Turning a door lever either way must pull the latch bolt back 11.5 mm within 60°, and this piece links the two; 200,000 are needed a year. From the lever's axis, on the latch's mid-plane with x toward the door's edge, two cams lie 2.15 to 4.15 mm off the plane on both sides, each with flanks at +45° and -45° that pass 1.65 mm from the axis and reach 15 mm out. The piece slides in ways 4.3 mm thick and 3.65 to 8.95 mm from the centreline, which start at x = 16.5, past a square shaft that sweeps 5.2 mm radius, a 7 mm post at x = 19 and a 6.6 mm spring from x = 27 to 49.5 that pushes it toward the edge; it takes a 4 mm pin in the bolt at x = 53.5 and must pass a 25.4 mm hole. Forcing the lever on a jammed bolt loads it with 1 kN, or 2 kN partly drawn.

The post and the spring lie on the centreline, so the puller becomes a fork 4 mm thick. Its arms are 5 mm wide with a 7.6 mm slot between them. The slot widens to 11 mm round the square shaft, and a small tongue at its closed end centres the spring.

A round peg on each arm meets the flanks, one for each direction. It stands out on both sides, so both cams push evenly. The pegs sit 9.8 mm off the centreline, which gives 9.8 x 1.268 = 12.4 mm at 60°. At 9 mm the travel would be 11.4 mm, too short even without play.

Pressed and sintered steel suits a flat outline with pegs on two faces. I harden it, temper it to 38 HRC for toughness and soak it in oil. The one-sided push bends the arms: I estimate 400 MPa with the bolt jammed fully out, and no margin half drawn. That needs a test.

The model, in CadQuery:

```python
"""Retractor."""

from math import radians, tan
import cadquery as cq

BACKSET = 60
PLAY = 0.15
PIN_Z = -6.5
PIN_D = 4
CHEEK_Z = 4.3
GUIDE_X = 16.5
TAIL_R = 12.3
SLIDE_T, SLIDE_HALF, SLIDE_SLOT, SLOT_END, PEG_Y, PEG_R = 4, 8.8, 3.8, 49.5, 9.8, 1.6
WING_ANGLE = 45


def mirrored(half):
    """A whole outline from its half above the x axis."""
    return half + [(x, -y, *r) for x, y, *r in reversed(half) if y]


def rounded(corners):
    """A face from corners (x, y) or (x, y, radius)."""
    points = [c[:2] for c in corners]
    face = cq.Sketch().polygon(points + points[:1])
    for x, y, r in (c for c in corners if len(c) == 3):
        face = face.reset().vertices(cq.selectors.NearestToPointSelector((x, y, 0))).fillet(r)
    return face.reset()


PEG_X, PIN_X, SQUARE_ROOM = PEG_Y / tan(radians(WING_ANGLE)), BACKSET + PIN_Z, 5.5
PEGS = [(PEG_X, PEG_Y), (PEG_X, -PEG_Y)]
RETRACTOR_OUTLINE = mirrored([(PIN_X + 4.5, 4.5, 2), (SLOT_END + 2, SLIDE_HALF, 3), (GUIDE_X - 1, SLIDE_HALF, 5), (PEG_X + 2, TAIL_R, 2),
                              (PEG_X - 2.8, TAIL_R, 2), (PEG_X - 2.8, SQUARE_ROOM, 1), (GUIDE_X - 3, SQUARE_ROOM, 5), (GUIDE_X + 0.5, SLIDE_SLOT, 3),
                              (SLOT_END, SLIDE_SLOT, 0.8), (SLOT_END, 1.7, 0.3), (SLOT_END - 2.5, 1.6, 1)])

profile = rounded(RETRACTOR_OUTLINE).push([(PIN_X, 0)]).circle(PIN_D / 2 + PLAY, mode="s").reset()

result = (
    cq.Workplane("XY")
    .placeSketch(profile)
    .extrude(SLIDE_T / 2, both=True)
    .pushPoints(PEGS)
    .circle(PEG_R)
    .extrude(CHEEK_Z - 2 * PLAY, both=True)
)
```
